This cover closes the underside of a 23 × 12 mm servo case and carries its circuit board. Heights count from its outer base: the case starts at 3.5 mm, with 0.6 mm corner chamfers and a rebate 21.5 × 10.2 mm, R4, 0.8 mm deep; the board, 19.5 × 9.9 × 0.8 mm with round ends, the lead end cut flat 9.5 mm from the centre, lies at 1.6 mm with solder joints 0.5 mm below it and 1 N of foam on top; a 10 mm motor hangs down to 3.6 mm, 5.1 mm off centre, away from the lead. Four 1.4 mm screws enter from below at ±10.3, ±4.8 mm, their 2.2 × 1.0 mm heads kept inside the base, and a grommet sits at one end, its axis at 3.0 mm, its neck 4.6 mm wide and squeezed to 1.2 mm below the axis, its inner flange 5.5 × 0.9 mm, starting 0.9 mm inside the end face and reaching 1.95 mm below the axis. We need 30,000 a year, for dry use at 60 °C.

The loads are only screw clamping, 1 N of foam and tugs on the lead, so plain PA6 is enough, injection moulded and drawn straight off with 0.5° of draft outside.

The board drops into a round-ended room, 19.8 × 10.2 mm, which leaves at least 0.15 mm around it. A ledge 0.5 mm wide carries its edge, and the floor drops another 0.7 mm inside that for the solder joints. The floor is 0.9 mm thick. The room's round ends leave the corners solid for the screws.

Each corner is cut back to 1.1 mm above the base, so a 1.0 mm head stays 0.1 mm inside. Four lips, 0.7 mm high, enter the rebate with 0.05 mm a side and stop short of its bottom, so the rim takes the clamping. They are cut away around the motor.

At the lead end a 4.6 mm notch takes the grommet's neck. A wider slot behind it takes the inner flange and leaves 0.9 mm of end wall for the flange to pull against.

The part in build123d (millimetres):

```python
"""Bottom cover."""

import functools
import math
from collections import namedtuple
from build123d import *

LENGTH, WIDTH = 23, 12
LOW_SEAM_Z = 3.5
CORNER_CHAMFER = 0.6
DRAFT = 0.5
SCREW_X, SCREW_Y = 10.3, 4.8
SCREW_SEAT_Z = 1.1
TRAY_HOLE_D = 1.5
REBATE_L, REBATE_W, REBATE_R = 21.5, 10.2, 4  # the case's rebate, which locates this cover
REBATE_PLAY = 0.1
INSIDE_R = 0.3
Mesh = namedtuple("Mesh", "module teeth shift addenda pressure_angle backlash heading")
MOTOR_MESH = Mesh(0.2, (9, 41), 0.5, (0.8, 1.05), 20, 0.05, 0)
OUTPUT_MESH = Mesh(0.35, (10, 25), 0.4, (0.9, 0.95), 25, 0.025, 0)


def centre_distance(mesh):
    return mesh.module * sum(mesh.teeth) / 2


OUTPUT_X = 6
MIDDLE_X = OUTPUT_X - centre_distance(OUTPUT_MESH)
MOTOR_X = MIDDLE_X - centre_distance(MOTOR_MESH)
TRAY_CORNER_R, TRAY_EDGE_R = 0.5, 0.25  # the corner radius blends the chamfer
TRAY_ROOM_L, TRAY_FLOOR, TRAY_LEDGE = 19.8, 0.9, 0.5
RELIEF_R = 1.4
LIP_H, LIP_FROM_X, LIP_FROM_Y = 0.7, 8.2, 2.9
BOARD_Z = 1.6
LEAD_Z = 3.0
GROMMET_H = 3.9
NOTCH_W, NOTCH_H, GROMMET_GROOVE, GROMMET_KEEPER = 4.6, 2.4, 0.9, 0.9
UP = (Align.CENTER, Align.CENTER, Align.MIN)
SCREW_PLACES = [(sx * SCREW_X, sy * SCREW_Y) for sx in (-1, 1) for sy in (-1, 1)]


def level(z):
    return Plane.XY.offset(z)


def case_outline():
    with BuildSketch(mode=Mode.PRIVATE) as outline:
        Rectangle(LENGTH, WIDTH)
        chamfer(outline.vertices(), CORNER_CHAMFER)
    return outline.sketch


def spigot_outline(inset=0.0):
    """What enters a rebate of the middle case."""
    with BuildSketch(mode=Mode.PRIVATE) as outline:
        less = REBATE_PLAY + 2 * inset
        RectangleRounded(REBATE_L - less, REBATE_W - less, REBATE_R - less / 2)
    return outline.sketch


@functools.cache
def bottom_cover_body():
    with BuildPart(mode=Mode.PRIVATE) as body:
        with BuildSketch(level(LOW_SEAM_Z)) as rim:
            add(case_outline())
            fillet(rim.vertices(), TRAY_CORNER_R)
        extrude(amount=-LOW_SEAM_Z, taper=DRAFT)
        with BuildSketch():  # corner reliefs for the screw heads
            with Locations(*[(x + math.copysign(RELIEF_R, x), y + math.copysign(RELIEF_R, y)) for x, y in SCREW_PLACES]):
                RectangleRounded(4 * RELIEF_R, 4 * RELIEF_R, RELIEF_R)
        extrude(amount=SCREW_SEAT_Z, mode=Mode.SUBTRACT)
        fillet(body.edges().group_by(Axis.Z)[0], TRAY_EDGE_R)
    return body.part


with BuildPart() as cover:
    add(bottom_cover_body())
    with BuildSketch(level(LOW_SEAM_Z)):  # four lips enter the middle case
        add(spigot_outline())
        Rectangle(2 * LIP_FROM_X, WIDTH, mode=Mode.SUBTRACT)
        Rectangle(LENGTH, 2 * LIP_FROM_Y, mode=Mode.SUBTRACT)
        with Locations((MOTOR_X, 0)):
            Circle(REBATE_W / 2, mode=Mode.SUBTRACT)
    extrude(amount=LIP_H)
    with BuildSketch(level(BOARD_Z)):
        SlotOverall(TRAY_ROOM_L, REBATE_W)
    extrude(amount=LOW_SEAM_Z, mode=Mode.SUBTRACT)
    with BuildSketch(level(TRAY_FLOOR)):  # leaves a ledge for the board
        SlotOverall(TRAY_ROOM_L - 2 * TRAY_LEDGE, REBATE_W - 2 * TRAY_LEDGE)
    extrude(amount=LOW_SEAM_Z, mode=Mode.SUBTRACT)
    fillet(cover.edges().filter_by_position(Axis.Z, TRAY_FLOOR - 0.01, TRAY_FLOOR + 0.01).filter_by(Plane.XY), INSIDE_R)
    with Locations((LENGTH / 2, 0, LEAD_Z - NOTCH_H / 2)):  # grommet's notch
        Box(4 * GROMMET_GROOVE, NOTCH_W, LOW_SEAM_Z, align=UP, mode=Mode.SUBTRACT)
    with Locations((LENGTH / 2 - GROMMET_GROOVE, 0, LEAD_Z - GROMMET_H / 2)):  # slot for its inner flange
        Box(2 * GROMMET_KEEPER, 2 * LIP_FROM_Y, LOW_SEAM_Z, align=(Align.MAX, Align.CENTER, Align.MIN), mode=Mode.SUBTRACT)
    with Locations(*SCREW_PLACES):
        Hole(TRAY_HOLE_D / 2)

result = cover.part
```
